Customers plug their tool's air and signals into a panel on a robot's outer arm. It shows through a 95 x 62 mm window in a plastic cover that slopes 11° down toward the front. The cover has M4 screw holes at ±52.5 mm along and ±28 mm across the window's centre. That centre, on the cover's underside, lies 136 mm above a metal deck, which has two M4 threads 91 mm further forward, 24 mm apart across. A circuit board fills the deck up to 63 mm forward. The panel takes bulkhead fittings of M14 and M16, two each, one M20 socket, an M12 button, and a 9-pin and a 15-pin D-sub with screws 25 and 33.3 mm apart. The cover must lift off with everything still plugged in. Motor leads at 200 V run in the same arm, so the panel must be earthed, by a wire with an M4 ring lug. 1,200 a year, indoors.

If the cover is to lift away freely, the panel cannot hang from it; it needs its own support from the deck. So panel, leg and foot are one strip of 2 mm DC01, laser cut, bent twice and powder coated.

The face is 119 x 69 mm and laps under the window's edges all round. A leg 40 mm wide bends down 70° from its front edge, clears the circuit board, and ends in a 20 mm foot on the two deck threads. The front edge is cut back beside the leg so that the bend does not pull the face out of flat.

Four holes of 5.4 mm take M4 clinch nuts under the cover's screws. They lie 6.5 mm from the long edges, 0.4 mm less than such nuts ask for, so the edge must be backed up while they are pressed in, or it bulges. With the cover on, those screws carry the push of plugging in, which the slender leg alone would follow. Round holes are 0.4 mm over their threads, and the D-subs are fitted from behind.

The powder coat insulates the foot from the deck, so without an earth wire of its own the panel could turn live at a fault in a motor lead. An M4 x 8 weld stud for the wire's lug therefore stands in the middle of the leg's rear face, 80 mm down from the upper bend. It is welded on before coating, and its thread and flange are masked so that the lug meets bare metal.

CAD program (FreeCAD, mm):

```python
"""User panel. Its origin is on its own underside at the window's centre, 2 mm under the cover's underside; x runs down the slope to the front. PANEL_PLANE is that underside's place in the robot's arm."""

import math
import FreeCAD as App
import Part
from FreeCAD import Vector

CLEAR = {3: 3.4, 4: 4.5, 5: 5.5, 6: 6.6, 8: 9, 16: 17.5}
SHEET = 2
CLINCH = {3: (4.2, 6.3, 1.5), 4: (5.4, 7.9, 2)}  # self-clinching nuts: hole, body, height
UNION = {6: (14, 17), 8: (16, 19)}
DSUB = {9: (30.8, 25, 17), 15: (39.2, 33.3, 25.3)}  # IEC 60807-3 shells E and A: flange, screws, shell
DSUB_BODY = 10.5
DSUB_HOLE = 3.2
RJ45_THREAD = 20
BUTTON_THREAD = 12
PANEL_PLAY = 0.4
COVER_WALL = 3
POD_X = 284.5
POD_Z = 217
POD_SLOPE = 11
POD_SCREWS = [(s * 52.5, t * 28) for s in (1, -1) for t in (1, -1)]
FRAME_H = 68
NUT_PLATE_T = 10
PANEL = (119, 69)
PANEL_LEG_W, PANEL_BEND, PANEL_R, PANEL_KNEE = 40, 70, 2, 58  # the panel stands on a leg: width, angle and radius of its bend, and where that begins
PANEL_FOOT = 20
PANEL_FOOT_PITCH = 24
PANEL_STUD_DROP = 80  # the earth stud lies so far down the leg
STUD, STUD_FLANGE = (4, 8), (5.5, 0.8)  # ISO 13918 PT weld stud: diameter and length of each
PANEL_AIR = {6: [(21, -17), (-35, 17)], 8: [(-1, -17), (-12, 16)]}
PANEL_DSUB = {9: (23, 3), 15: (20, 21)}
PANEL_RJ45, PANEL_BUTTON = (-33, -12), (38.5, -12.5)


def sin(a):
    return math.sin(math.radians(a))


def cos(a):
    return math.cos(math.radians(a))


def pos(x, y, z):
    return App.Placement(Vector(x, y, z), App.Rotation())


def on(height, places):
    """Placements at a height."""
    return [pos(x, y, height) for x, y in places]


def peg(place, d, length):
    """A cylinder down the -z of its place."""
    return Part.makeCylinder(d / 2, length, Vector(0, 0, -length)).transformed(place.toMatrix())


def bore(shape, places, d, depth):
    """Flat-bottomed holes, each down the -z of its place."""
    return shape.cut([peg(place, d, depth) for place in places])


def dsub_cutout(pins):
    return DSUB[pins][2] + 2.5, DSUB_BODY + 1


def dsub_holes(places):
    return [(x + s * DSUB[pins][1] / 2, y) for pins, (x, y) in places.items() for s in (1, -1)]


PANEL_HOLES = ([(*p, UNION[d][0] + PANEL_PLAY) for d in UNION for p in PANEL_AIR[d]]
               + [(*PANEL_RJ45, RJ45_THREAD + PANEL_PLAY), (*PANEL_BUTTON, BUTTON_THREAD + PANEL_PLAY)])


def rounded_plate(size, radius, x=0, y=0):
    """A plate of the sheet's thickness with rounded corners, centred on x, y."""
    box = Part.makeBox(size[0], size[1], SHEET, Vector(x - size[0] / 2, y - size[1] / 2, 0))
    return box.makeFillet(radius, [e for e in box.Edges if e.BoundBox.ZLength > SHEET / 2])


def socket_plate(size, holes, dsubs):
    """The flat of a panel with round holes and D-sub cut-outs."""
    cuts = [Part.makeCylinder(d / 2, SHEET, Vector(x, y, 0)) for x, y, d in holes]
    cuts += [rounded_plate(dsub_cutout(pins), 3, *place) for pins, place in dsubs.items()]
    return rounded_plate(size, 3).cut(cuts)


def strip(start, heading, thickness, runs):
    """The section of a bent strip, upright along x, whose metal lies left of its path: straights (length) and bends (angle, inside radius; left is positive)."""
    at, right, left = start, [], []
    first = Part.LineSegment(at, at + Vector(-sin(heading), 0, cos(heading)) * thickness).toShape()
    for run in runs:
        way, side = Vector(cos(heading), 0, sin(heading)), Vector(-sin(heading), 0, cos(heading))
        if isinstance(run, tuple):
            angle, radius = run
            centre = at + side * (radius + thickness if angle > 0 else -radius)
            turns = [App.Rotation(Vector(0, -1, 0), angle * f) for f in (0, 0.5, 1)]
            for edges, p in ((right, at), (left, at + side * thickness)):
                edges.append(Part.Arc(*[centre + turn.multVec(p - centre) for turn in turns]).toShape())
            at, heading = centre + turns[-1].multVec(at - centre), heading + angle
        else:
            end = at + way * run
            right.append(Part.LineSegment(at, end).toShape())
            left.append(Part.LineSegment(at + side * thickness, end + side * thickness).toShape())
            at = end
    last = Part.LineSegment(at, at + Vector(-sin(heading), 0, cos(heading)) * thickness).toShape()
    return Part.Face(Part.Wire([*right, last, *reversed(left), first]))


POD_PLANE = App.Placement(Vector(POD_X, 0, POD_Z), App.Rotation(Vector(0, 1, 0), POD_SLOPE))
DECK = FRAME_H + NUT_PLATE_T
PANEL_PLANE = POD_PLANE * pos(0, 0, -COVER_WALL - SHEET)
PANEL_LEAN = POD_SLOPE + PANEL_BEND  # of the leg, below the level
PANEL_LEG_PLANE = (PANEL_PLANE * App.Placement(Vector(PANEL_KNEE, 0, -PANEL_R), App.Rotation(Vector(0, 1, 0), PANEL_BEND))
                   * pos(0, 0, PANEL_R))  # its rear face; x runs down it
PANEL_LEG = (PANEL_LEG_PLANE.Base.z - DECK - (PANEL_R + SHEET) * (1 - cos(PANEL_LEAN))) / sin(PANEL_LEAN)
PANEL_HEEL = PANEL_LEG_PLANE.Base.x + PANEL_LEG * cos(PANEL_LEAN) + (PANEL_R + SHEET) * sin(PANEL_LEAN)
PANEL_FOOT_SCREWS = [(PANEL_HEEL + PANEL_FOOT / 2, s * PANEL_FOOT_PITCH / 2) for s in (1, -1)]


def panel_face():
    """The panel's flat top, with its front edge relieved where the leg bends down."""
    relief_w = PANEL_LEG_W + 2 * SHEET
    relief = Part.makeBox(PANEL[0], relief_w, SHEET, Vector(PANEL_KNEE, -relief_w / 2, 0))
    return socket_plate(PANEL, PANEL_HOLES, PANEL_DSUB).cut(relief)


leg = strip(Vector(PANEL_KNEE - 1, -PANEL_LEG_W / 2, 0), 0, SHEET,
            [1, (-PANEL_BEND, PANEL_R), PANEL_LEG, (PANEL_LEAN, PANEL_R), PANEL_FOOT])
panel = panel_face().fuse(leg.extrude(Vector(0, PANEL_LEG_W, 0))).removeSplitter()
panel = bore(panel, on(SHEET, dsub_holes(PANEL_DSUB)), DSUB_HOLE, SHEET)
panel = bore(panel, on(SHEET, POD_SCREWS), CLINCH[4][0], SHEET)
panel = bore(panel, [PANEL_PLANE.inverse() * place for place in on(DECK + SHEET, PANEL_FOOT_SCREWS)], CLEAR[4], SHEET)
stud_place = PANEL_PLANE.inverse() * PANEL_LEG_PLANE * pos(PANEL_STUD_DROP, 0, 0)  # the earth stud, masked when the panel is coated
for d, length in (STUD_FLANGE, STUD):
    panel = panel.fuse(peg(stud_place, d, length)).removeSplitter()

result = panel
Part.show(result)
```
